We need the top, front and back of the base under a stacked home battery. Datum: middle of the base, x along its 585 mm width, z = 0 at its lower edge.

- Load: up to 2.0 kN, on two runners 8 mm wide and 545 mm long at y = ±141, z = 71. Front and back lie flush with the tower, at y = ±149.
- End walls are welded on. They butt against front and back at x = ±273.5; their inside faces lie at x = ±289.5 and y = ±146, with 7 mm corners. Their foot flanges must rest on this part.
- Tongues 150 mm wide and 3 mm thick rise through the top, outer faces at x = ±285.5, from a 3 mm inside bend.
- A socket tower, 26 x 120 mm with 6 mm corners, rises at x = -232. Its screws, with 7.5 mm heads, seat in a plate beneath, at (±13, ±70) from its middle.

Sheltered outdoors; 50,000 a year.

One folded sheet makes top, front and back, so no seam runs along its upper front and back edges. It is 1.5 mm DC01 steel, pierced and folded in a progressive die, which 50,000 a year can pay for, then powder coated with the welded base.

- **Thickness.** The runners press 7.25 mm inside the middle of each wall: 1,000 / 545 x 7.25 x 6 / 1.5² = 35 MPa, low for mild steel.
- **Lips.** The lower edges turn in by 14 mm. The foot flanges lie on them, and welded tabs lead the feet's load into front and back.
- **Ends.** Front and back stop at x = ±273.5 for the butt seams. The top runs on by 16 mm, 292 mm wide, and fills the space inside the end walls.
- **Notches.** At 150.4 mm they hold the tongues within 0.2 mm a side. They begin at x = ±279.5, where the tongue's bend begins.
- **Socket.** The 29 x 123 mm window leaves 1.5 mm round the tower, and 8 mm holes let the screw heads through.

The model, in build123d:

```python
"""Base deck. Top, front and back of the base; z = 0 is the base's lower edge."""

from build123d import *

SIDES = (-1, 1)
DOWN = (0, 0, -1)
RIGHT = (1, 0, 0)
SHEET = 1.5
WIDTH, DEPTH = 585, 298
BASE_H = 71
CORNER_R = 10
SLEEVE_X = 272.5  # half the length of the runners
END_SEAM = 2
TONGUE_W = 150
TONGUE_INSET = 4
LOCK_RIB_H = 3
STACK_X = -232
TOWER_W = 26
TOWER_L = 120
TOWER_R = 6
WINDOW_PLAY = 1.5
FLANGE_SCREWS = [(x * 13, y * 70) for x in SIDES for y in SIDES]
BASE_END_T = 3
BASE_SEAM_X = SLEEVE_X + END_SEAM / 2
DECK_HOLE = 8
BASE_TONGUE_X = WIDTH / 2 - TONGUE_INSET - LOCK_RIB_H


def under(z):
    """The plane at height z that looks down; x is kept, y is turned round."""
    return Plane((0, 0, z), x_dir=RIGHT, z_dir=DOWN)


def rounds(d, *spots):
    with BuildSketch(mode=Mode.PRIVATE) as sketch:
        with Locations(*spots or [(0, 0)]):
            Circle(d / 2)
    return sketch.sketch


def pads(w, h, r, *spots):
    with BuildSketch(mode=Mode.PRIVATE) as sketch:
        with Locations(*spots or [(0, 0)]):
            RectangleRounded(w, h, r) if r else Rectangle(w, h)
    return sketch.sketch


def outline(*corners):
    """A polygon through (x, y), or (x, y, radius) where the corner is round."""
    if sum(a[0] * b[1] - b[0] * a[1] for a, b in zip(corners, (*corners[1:], corners[0]))) < 0:
        corners = corners[::-1]
    with BuildSketch(mode=Mode.PRIVATE) as sketch:
        Polygon(*[corner[:2] for corner in corners], align=None)
        for x, y, radius in (corner for corner in corners if len(corner) == 3):
            fillet(sketch.vertices().sort_by_distance((x, y, 0))[0], radius)
    return sketch.sketch


def folded(t, r, *path):
    """The section of a sheet of thickness t, bent with inner radius r. The path is one face of it, with the metal on its left."""
    points = [Vector(*point) for point in path]
    ways = [(b - a).normalized() for a, b in zip(points, points[1:])]
    near, far = [], []
    for point, before, after in zip(points, [ways[0], *ways], [*ways, ways[-1]]):
        mitre = Vector(-before.Y - after.Y, before.X + after.X) * (t / (1 + before.dot(after)))
        turn = before.cross(after).Z
        radii = [(), ()] if abs(turn) < 1e-9 else [(r + t,), (r,)] if turn > 0 else [(r,), (r + t,)]
        near.append((point.X, point.Y, *radii[0]))
        far.append((point.X + mitre.X, point.Y + mitre.Y, *radii[1]))
    return outline(*near, *far[::-1])


def boss(plane, sketch, height, draft=0, tip=0, mode=Mode.ADD):
    """Extrudes the sketch from the plane, narrowing by the draft angle, with a radius round its tip."""
    with BuildPart(mode=Mode.PRIVATE) as feature:
        extrude(sketch, amount=height, taper=draft)
        if tip:
            fillet(feature.edges().group_by(Axis.Z, tol_digits=3)[-1], tip)
    add(plane.location * feature.part, mode=mode)


def across(plane, sketch, width, mode=Mode.ADD):
    """Extrudes the sketch evenly to both sides of the plane."""
    boss(plane.offset(-width / 2), sketch, width, mode=mode)


def pierce(plane, sketch):
    across(plane, sketch, 2 * WIDTH, Mode.SUBTRACT)


def connector_window(margin=WINDOW_PLAY):
    return pads(TOWER_W + 2 * margin, TOWER_L + 2 * margin, TOWER_R + margin)


half, lip = DEPTH / 2, 14
with BuildPart() as deck:
    across(Plane.YZ, folded(SHEET, SHEET, (half - lip, 0), (half, 0), (half, BASE_H), (-half, BASE_H), (-half, 0), (lip - half, 0)), 2 * BASE_SEAM_X)
    boss(under(BASE_H), pads(WIDTH - 2 * BASE_END_T, DEPTH - 2 * BASE_END_T, CORNER_R - BASE_END_T), SHEET)
    pierce(Plane.XY, Pos(STACK_X, 0) * (connector_window() + rounds(DECK_HOLE, *FLANGE_SCREWS)))
    pierce(Plane.XY, pads(WIDTH - 2 * BASE_TONGUE_X + 4 * BASE_END_T, TONGUE_W + 0.4, 0, *[(x * WIDTH / 2, 0) for x in SIDES]))

result = deck.part
```
